- Ballast for a counterbalanced truck: it must add at least 135 kg m about the load axle.
- Datum: x = 0 at the load axle, positive toward the drive end; z = 0 on the floor.
- It stands against a steel cross wall whose rear face is at x 1247, on a steel deck whose top is at z 144.
- Side plates: inner faces 770 mm apart.
- Battery: its front face is at x 1213. It slides past sideways when changed, and the part is to guide it.
- A connector's ears on the wall reach down to z 846.
- Dry indoor use; 150 a year.

Weight counts by its distance from the axle, and this wall is far out, so I fill the room in front of it with a plain slab. Steel plate is denser than cast iron and needs no pattern, which matters at 150 a year. It is flame-cut from 30 mm S235.

The slab is 760 wide, which leaves 5 mm at each side plate. It stands on the deck and ends at z 835, 11 mm under the connector. That makes 760 x 691 x 30 mm, or 124 kg. Its middle lies at x 1232, so it gives 124 x 1.232 = 153 kg m.

With 30 mm of thickness its free face stands 4 mm from the battery. That is close enough to guide it on its way out and loose enough not to bind. The corners are rounded to 15 mm. It has no holes, because it is welded.

The part in FreeCAD (millimetres):

```python
"""Wall counterweight, drawn lying flat.

Here x runs across the truck from its middle, y is the height over the floor,
and z runs toward the drive end from the slab's free face, which stands at the truck's x 1217.
"""

import FreeCAD as App
import Part
from FreeCAD import Vector

DECK_Z, DECK_T = 136, 8
DECK_TOP = DECK_Z + DECK_T
BAY_WEIGHT_Y = 380
BAY_WEIGHT_TOP = 835
WALL_WEIGHT_T = 30

thickness = WALL_WEIGHT_T

slab = Part.makeBox(2 * BAY_WEIGHT_Y, BAY_WEIGHT_TOP - DECK_TOP, thickness, Vector(-BAY_WEIGHT_Y, DECK_TOP, 0))
upright = [e for e in slab.Edges if e.BoundBox.ZLength > thickness / 2]
slab = slab.makeFillet(15, upright)

result = slab
Part.show(result)
```
